- Keeps water out between a motor's plastic rear cover and the signal socket screwed on it, to IP65.
- Datum: centre of the cover's flat pad, which measures 17.2 × 20.6 mm with 3.6 mm corners.
- Socket: flat base plate, 14.2 × 17.2 mm with 2 mm corners. No hard stop limits how far it is pulled down.
- Screws: two of 2 mm, at (5.1, 6.5) and (−5.1, −6.5), tightened to 0.1 N m.
- Opening to keep free for contacts and leads: 5 × 14.4 mm, centred at (0.6, 0).
- Warm, oily machine air; the motor's rear runs at up to about 100 °C.
- Yearly need: 100,000.

Oil and warmth call for NBR, and raised beads call for moulding rather than cutting from sheet.

The sheet is 0.8 mm thick and 16.4 × 19.8 mm, 0.4 mm inside the pad's edge all round. On a plain sheet the screws' force would spread over the whole plate. So a bead 0.2 mm high and 0.4 mm wide follows the plate's rim and takes the pressure first. Pressed flush, it is squeezed 0.2/1.0 = 20%.

Each screw passes through the sealed area, so a raised ring 3.6 mm across surrounds its 2.2 mm hole. Between hole and window at least 0.9 mm of rubber remains.

The window matches the pad's opening. The sheet's upper outer edge is rounded by 0.4 mm.

Without a hard stop the squeeze depends on screw torque, so the torque has to be controlled at assembly.

The part in CadQuery (millimetres):

```python
"""Socket gasket."""

import cadquery as cq

M2 = 2
M2_CLOSE = 2.2
GASKET_T = 0.8
BEAD_H = 0.2
BEAD_W = 0.8
PAD_WINDOW = (5, 14.4)
PAD_WINDOW_X = 0.6
SEAL_SIZE, SEAL_R = (16.4, 19.8), 3.3
PLATE_SIZE = (14.2, 17.2)
PLATE_R = 2
SOCKET_SCREW_AT = [(5.1, 6.5), (-5.1, -6.5)]


def level(z):
    return cq.Workplane("XY", origin=(0, 0, z))


def rounded(size, radius, height, z=0):
    return (
        level(z)
        .box(*size, height, centered=(True, True, False))
        .edges("|Z")
        .fillet(radius)
    )


gasket = rounded(SEAL_SIZE, SEAL_R, GASKET_T).faces(">Z").edges().fillet(0.4)

# the socket presses these beads flat, round its rim and its screws
rim_inside = (PLATE_SIZE[0] - BEAD_W, PLATE_SIZE[1] - BEAD_W)
beads = (
    rounded(PLATE_SIZE, PLATE_R, BEAD_H, GASKET_T)
    .cut(rounded(rim_inside, PLATE_R - BEAD_W / 2, BEAD_H, GASKET_T))
    .union(
        level(GASKET_T)
        .pushPoints(SOCKET_SCREW_AT)
        .circle(M2 / 2 + BEAD_W)
        .extrude(BEAD_H)
    )
)

pad_window = rounded(PAD_WINDOW, 1, GASKET_T).translate((PAD_WINDOW_X, 0, 0))
screw_holes = (
    level(0)
    .pushPoints(SOCKET_SCREW_AT)
    .circle(M2_CLOSE / 2)
    .extrude(GASKET_T + BEAD_H)
)

result = gasket.union(beads).cut(pad_window).cut(screw_holes)
```
